The sliding rod of an electric actuator. Stations are from the housing's front face, with the rod retracted.

- Tip 59 mm ahead, for a rod eye tapped M16 x 1.5, 24 mm deep. A spanner must hold the rod there.
- Gland: 16 mm bore, front end 22 mm ahead; wiper lip 17 mm ahead.
- Nine rollers from 173 to 208 mm behind, axes 10.2 mm out: pitch diameter 5.1 mm, one left-hand start of 0.847 mm pitch, and 17 teeth of module 0.3 on the last 4 mm at each end. They must not creep along the rod.
- A 6 mm spacer ring, bore 16 mm, at either end with 0.1 mm play, kept by DIN 471 heavy circlips, 16 x 1.5.
- Rear stop 219 mm behind; reach it 2 mm past retracted.
- Front stop: a hardened washer, 17 mm bore, its rear face 11 mm behind. The front circlip must reach it 2 mm past full stroke.
- Stroke 152.4 mm; 11.4 kN peak, push and pull. Dust and oil mist.
- 1,000 a year.

To stop creep, the rod copies the rollers at three times their size: 15.3 mm pitch diameter, three right-hand starts and 51 teeth. The gear's 15.9 mm tips fit within the 15.93 mm shank, so everything is cut from one bar. Necks of 14.4 mm beside thread and teeth let the tools run out.

It is 42CrMo4, turned, threaded and hobbed, then induction hardened. The shank is ground and chromed for the seals, and the flanks are lapped.

The length is 276 mm, which puts the tail 2 mm short of the rear stop. Flats for a 14 mm spanner end 36 mm behind the tip, 1 mm clear of the gland. A 20 degree cone then leads the seals onto the shank. Even on the rear stop the wiper stays 1 mm on the round.

The waist before that cone is the weakest section: 11,400 N / 152 mm² = 75 MPa. As a 211 mm cantilever, the extended rod buckles at 37 kN.

CAD program (CadQuery, mm):

```python
"""Rod. z = 0 is the tip."""

import math
import cadquery as cq

LEAD_IN = 0.5  # chamfer on the tail
BUMPER_ROOM_AT = 5
STROKE, LEAD, OVERTRAVEL = 152.4, 2.54, 2
STARTS = 3
MODULE, ROLLER_TEETH = 0.3, 17
PRESSURE_ANGLE, BACKLASH = 20, 0.03
ROD_TEETH = STARTS * ROLLER_TEETH
ROLLER_PD = MODULE * ROLLER_TEETH
PITCH = LEAD / STARTS
ROD_PD = STARTS * ROLLER_PD
CREST, ROOT, ROOT_FLAT = 0.12, 0.2, 0.06  # from the pitch line; 0.07 of backlash between rod and rollers, trimmed by sorting the rollers
THREAD_ANGLE = 90
ROLLER_L, GEAR_W, RUN_OUT = 35, 4, 4
CARRIER_T = 6
CARRIER_PLAY = 0.1
CLIP_T, CLIP_GROOVE_D, CLIP_GROOVE_W = 1.5, 15.2, 1.6  # DIN 471 16 x 1.5, the heavy type, good for 16 kN
BUMPER_T = 3
STOP_WASHER = (17, 30, 3)  # ISO 7089 M16, hardened; the front circlip lands on it, and neither turns
FRONT_STOP_AT = BUMPER_ROOM_AT + BUMPER_T + STOP_WASHER[2]
ROD_D, ROD_OUT = 15.93, 59  # the chrome adds 0.024
END_THREAD, END_PITCH, END_THREAD_L, END_CHAMFER = 16, 1.5, 33, 1.3  # M16 x 1.5 6g rod end
END_CREST_D, END_ROOT_D, END_ROOT_FLAT = 15.8, 14.05, 0.25  # pitch diameter 14.92; the crests leave room in the gland for a fitting sleeve
FLATS, FLATS_Z, FLATS_L = 14, 27, 9  # for a 14 spanner, wholly ahead of the gland
WAIST_D, WAIST_R, SEAL_LEAD_IN = 13.8, 0.4, 20  # behind the flats a cone of that angle leads wiper and seal onto the shank
ROD_NECK_D, ROD_NECK_L, ROD_TAIL = 14.4, 4.5, 1.3
ROLLER_AT = FRONT_STOP_AT + OVERTRAVEL + STROKE + CLIP_T + CARRIER_T + CARRIER_PLAY
CLUSTER_Z = ROD_OUT + ROLLER_AT
ROD_L = CLUSTER_Z + ROLLER_L + CARRIER_PLAY + CARRIER_T + CLIP_GROOVE_W + ROD_TAIL


def polar(radius, angle):
    return radius * math.cos(math.radians(angle)), radius * math.sin(math.radians(angle))


def half_groove(height):
    """Half the width of the thread's groove, that far from the pitch line toward the crest."""
    return ROOT_FLAT / 2 + (ROOT + height) * math.tan(math.radians(THREAD_ANGLE / 2))


def threaded_core(pitch_d, starts, start, end, groove):
    """All that lies inside a thread of the roller screw, from start to end. A groove's middle crosses +x at z = groove."""
    lead = starts * PITCH

    def helix(height, z):
        return cq.Wire.makeHelix(lead, lead, pitch_d / 2 + height, center=cq.Vector(0, 0, groove + z)).Edges()[0]

    rising = [(height, half_groove(height)) for height in (-ROOT, CREST)]
    falling = [(height, PITCH - z) for height, z in rising[::-1]]
    strips = [[(-ROOT, -rising[0][1]), rising[0]], rising, [rising[-1], falling[0]], falling]
    turn = [cq.Face.makeRuledSurface(helix(*a), helix(*b)) for a, b in strips]
    steps = range(math.floor((start - groove) / PITCH) - starts - 1, math.ceil((end - groove) / PITCH) + 1)
    flanks = cq.Shell.makeShell([face.moved(cq.Location(cq.Vector(0, 0, k * PITCH))) for k in steps for face in turn])
    block = cq.Solid.makeBox(4 * pitch_d, 4 * pitch_d, end - start, cq.Vector(-2 * pitch_d, -2 * pitch_d, start))
    return min(block.split(flanks).Solids(), key=lambda solid: len(solid.Faces()))


def tooth_gaps(teeth):
    """The gaps of an involute gear that has a tooth on +x."""
    pitch_r = MODULE * teeth / 2
    base_r, root_r, top_r = pitch_r * math.cos(math.radians(PRESSURE_ANGLE)), pitch_r - 1.25 * MODULE, pitch_r + 1.1 * MODULE

    def involute(radius):
        pressure = math.acos(min(base_r / radius, 1))
        return math.tan(pressure) - pressure

    half = (math.pi * MODULE / 2 + BACKLASH) / (2 * pitch_r) - involute(pitch_r)
    flank = [polar(r, math.degrees(half + involute(r))) for r in (root_r, pitch_r, top_r)]
    other = [(x, -y) for x, y in flank]
    gap = (
        cq.Workplane("XY")
        .moveTo(*flank[0])
        .threePointArc(flank[1], flank[2])
        .lineTo(*other[2])
        .threePointArc(other[1], other[0])
        .close()
        .extrude(GEAR_W + 1)
        .val()
    )
    gaps = [gap.rotate(cq.Vector(0, 0, 0), cq.Vector(0, 0, 1), (k + 0.5) * 360 / teeth) for k in range(teeth)]
    return cq.Workplane(obj=cq.Compound.makeCompound(gaps))


CLIP_Z = (CLUSTER_Z - CARRIER_PLAY - CARRIER_T - CLIP_GROOVE_W, CLUSTER_Z + ROLLER_L + CARRIER_PLAY + CARRIER_T)
DRIVE_THREAD_Z = (CLUSTER_Z + GEAR_W + RUN_OUT, CLUSTER_Z + ROLLER_L - GEAR_W - RUN_OUT)
ROD_GEAR_D = ROD_PD + 2 * MODULE
END_TURNS = round(END_THREAD_L / END_PITCH)
WAIST_Z = FLATS_Z + FLATS_L
SHANK_Z = WAIST_Z + (ROD_D - WAIST_D) / 2 / math.tan(math.radians(SEAL_LEAD_IN))
END_OUTLINE = [(END_CREST_D - 2 * END_CHAMFER, 0), (END_CREST_D, END_CHAMFER), (END_CREST_D, WAIST_Z - (END_CREST_D - WAIST_D) / 2), (WAIST_D, WAIST_Z), (ROD_D, SHANK_Z)]


def end_thread_turn():
    """One turn of the rod end's groove."""
    mouth = END_ROOT_FLAT / 2 + (END_THREAD - END_ROOT_D) / 2 * math.tan(math.radians(30))
    return (
        cq.Workplane("XZ")
        .polyline([
            (END_ROOT_D / 2, -END_ROOT_FLAT / 2),
            (END_THREAD / 2, -mouth),
            (END_THREAD / 2, mouth),
            (END_ROOT_D / 2, END_ROOT_FLAT / 2),
        ])
        .close()
        .sweep(cq.Wire.makeHelix(END_PITCH, END_PITCH, END_ROOT_D / 2), isFrenet=True)
        .val()
    )


end_section = (
    cq.Sketch()
    .polygon([(0, 0), *[(d / 2, z) for d, z in END_OUTLINE], (0, SHANK_Z), (0, 0)])
    .vertices(cq.selectors.NearestToPointSelector((WAIST_D / 2, WAIST_Z, 0)))
    .fillet(WAIST_R)
)
end = cq.Workplane("XZ").placeSketch(end_section).revolve(360, (0, 0, 0), (0, 1, 0))
groove_turn = end_thread_turn()
groove = [groove_turn.moved(cq.Location(cq.Vector(0, 0, k * END_PITCH))) for k in range(-1, END_TURNS)]
end = cq.Workplane(obj=end.val().cut(*groove))
end = end.cut(
    cq.Workplane("XY", origin=(0, 0, FLATS_Z))
    .pushPoints([(0, y * (FLATS + ROD_D) / 2) for y in (-1, 1)])
    .rect(ROD_D, ROD_D)
    .extrude(FLATS_L)
)

cluster_end = CLUSTER_Z + ROLLER_L
rod = (
    cq.Workplane("XY", origin=(0, 0, SHANK_Z))
    .circle(ROD_D / 2)
    .extrude(ROD_L - SHANK_Z)
    .faces(">Z")
    .chamfer(LEAD_IN)
)
cuts = [(CLIP_GROOVE_D, z, z + CLIP_GROOVE_W) for z in CLIP_Z]
cuts += [(ROD_GEAR_D, CLUSTER_Z, cluster_end), (ROD_NECK_D, CLUSTER_Z - ROD_NECK_L, CLUSTER_Z), (ROD_NECK_D, CLUSTER_Z + GEAR_W, cluster_end - GEAR_W), (ROD_NECK_D, cluster_end, cluster_end + ROD_NECK_L)]
for d, start, stop in cuts:
    rod = rod.cut(cq.Workplane("XY", origin=(0, 0, start)).circle(ROD_D).circle(d / 2).extrude(stop - start))

# Teeth at both ends of the roller cluster
gaps = tooth_gaps(ROD_TEETH)
for z in (CLUSTER_Z, cluster_end - GEAR_W):
    rod = rod.cut(gaps.translate((0, 0, z - 0.5)))

core = threaded_core(ROD_PD, STARTS, *DRIVE_THREAD_Z, CLUSTER_Z)
result = rod.union(end).union(cq.Workplane(obj=core))
```
